This plate closes the top of a delivery robot's welded frame, carries the deck with 100 kg on it, and helps to hold a tall mast that people push with 200 N at 1 m height. Measured from the robot's centre, with y negative toward the front: 25 mm wide rails run beneath at x ±195, with 13 mm holes under six M6 deck screws at y −235, 0 and 235; the mast is 124 mm wide with its back at y −275, against a 6 mm steel plate that ends under this one. A tray 300 mm wide, from y −10 to 280, hangs from four M4 screws at x ±163, y 30 and 200, and a computer reaching forward to y −165 is lowered in from above; covers with four M4 screws at (±212, −40) and (±150, −316) leave a 470 × 704 mm bowed outline less 10.1 mm all round, four M4 screws at (±170, −290) and (±130, −245) hold a sheet below, and a screwdriver must pass at (±174, −197). We need 300 a year.

One flat piece of 4 mm S235, laser cut and tapped, ties rails, posts and mast socket together. Four millimetres gives the M4 threads 5.7 turns, so tray and covers need no nuts.

The window is 304 mm wide, 2 mm clear of the tray on each side, and runs from y −185 to 305 so that the computer drops through too. It leaves side strips 72 mm wide, which lie over the rails and take the deck's load straight down.

The six deck holes are 8.75 mm for pressed-in M6 nuts, whose bodies sit in the rails' holes. At the front a notch 127 mm wide ends at y −273.5. It clears the mast by 1.5 mm and still laps the socket's back plate by 4.5 mm for the weld.

The edge lies 11 mm inside the outline, just short of the covers' inner rounding. Two 14 mm holes let the screwdriver through.

The part in FreeCAD (millimetres):

```python
"""Top plate."""

import math

import FreeCAD as App
import Part
from FreeCAD import Vector


def both(*points):
    """Each point, followed by its mirror image on the other side of the robot."""
    return [(side * p[0], *p[1:]) for p in points for side in SIDES]


def corners(across, along, middle=(0, 0)):
    return [(middle[0] + i * across / 2, middle[1] + j * along / 2) for j in (-1, 1) for i in SIDES]


SIDES = (1, -1)  # the robot's left, then its right
CLEAR = {3: 3.4, 4: 4.5, 5: 5.5, 6: 6.6, 8: 9}  # ISO 273, medium
CLINCH = {3: (4.2, 6.3, 1.5), 4: (5.4, 7.9, 2), 6: (8.75, 11, 4)}  # shank, body, height
WIDTH, LENGTH, BOW_R, CORNER_R = 470, 704, 900, 58
TOP_T = 4
TOP_INSET = 11
TOP_WINDOW = (304, -185, 305)  # width, front, rear
POST_X = 195
SOCKET_PLAY = 1.5
PILLARS = both((174, -197))
BAND_HOLES = both((212, -40), (150, -316))
HANGERS = both((170, -290), (130, -245))
MAST_W = 124
MAST_D = 60
MAST_FRONT = -335
MAST_BACK = MAST_FRONT + MAST_D
CHEEK_X = MAST_W / 2 + SOCKET_PLAY
BEARER_YS = (-235, 0, 235)
BUSH_X = POST_X
DECK_HOLES = both(*[(BUSH_X, y) for y in BEARER_YS])
TRAY_HOLES = corners(326, 170, (0, 115))


def face(curves):
    edges = [curve.toShape() for curve in curves]
    return Part.Face(Part.Wire(Part.sortEdges(edges)[0]))


def plan(inset=0):
    """The base seen from above: straight sides, bowed ends, round corners."""
    half = WIDTH / 2 - inset
    radius = CORNER_R - inset
    bow_y = BOW_R - LENGTH / 2
    # centre of a corner's arc, and the angle at which it meets the bow
    cx = half - radius
    cy = math.sqrt((BOW_R - CORNER_R) ** 2 - cx**2) - bow_y
    angle = math.atan2(cy + bow_y, cx)
    mx, my = cx + radius * math.cos(angle / 2), cy + radius * math.sin(angle / 2)
    ex, ey = cx + radius * math.cos(angle), cy + radius * math.sin(angle)

    curves = []
    for i in SIDES:
        curves.append(Part.LineSegment(Vector(i * half, -cy, 0), Vector(i * half, cy, 0)))
        for j in (-1, 1):
            curves.append(Part.Arc(Vector(i * half, j * cy, 0), Vector(i * mx, j * my, 0), Vector(i * ex, j * ey, 0)))
    for end in (-1, 1):
        curves.append(
            Part.Arc(Vector(-ex, end * ey, 0), Vector(0, end * (LENGTH / 2 - inset), 0), Vector(ex, end * ey, 0))
        )
    return face(curves)


def span(width, y0, y1, radius):
    """A rounded rectangle from y0 to y1."""
    x0, x1 = -width / 2, width / 2
    r = radius
    m = radius * (1 - math.sqrt(0.5))
    return face([
        Part.LineSegment(Vector(x0 + r, y0, 0), Vector(x1 - r, y0, 0)),
        Part.Arc(Vector(x1 - r, y0, 0), Vector(x1 - m, y0 + m, 0), Vector(x1, y0 + r, 0)),
        Part.LineSegment(Vector(x1, y0 + r, 0), Vector(x1, y1 - r, 0)),
        Part.Arc(Vector(x1, y1 - r, 0), Vector(x1 - m, y1 - m, 0), Vector(x1 - r, y1, 0)),
        Part.LineSegment(Vector(x1 - r, y1, 0), Vector(x0 + r, y1, 0)),
        Part.Arc(Vector(x0 + r, y1, 0), Vector(x0 + m, y1 - m, 0), Vector(x0, y1 - r, 0)),
        Part.LineSegment(Vector(x0, y1 - r, 0), Vector(x0, y0 + r, 0)),
        Part.Arc(Vector(x0, y0 + r, 0), Vector(x0 + m, y0 + m, 0), Vector(x0 + r, y0, 0)),
    ])


def holes(points, radius):
    return [Part.makeCylinder(radius, TOP_T, Vector(x, y, 0)) for x, y in points]


up = Vector(0, 0, TOP_T)
plate = plan(TOP_INSET).extrude(up)
plate = plate.cut(span(*TOP_WINDOW, 20).extrude(up))
plate = plate.cut(span(2 * CHEEK_X, -LENGTH, MAST_BACK + SOCKET_PLAY, 2).extrude(up))
plate = plate.cut(
    holes(PILLARS, 7)  # the driver's way to the nose screws
    + holes(DECK_HOLES, CLINCH[6][0] / 2)
    + holes(HANGERS, CLEAR[4] / 2)
    + holes(TRAY_HOLES + BAND_HOLES, 4 / 2)
)

result = plate
Part.show(result)
```
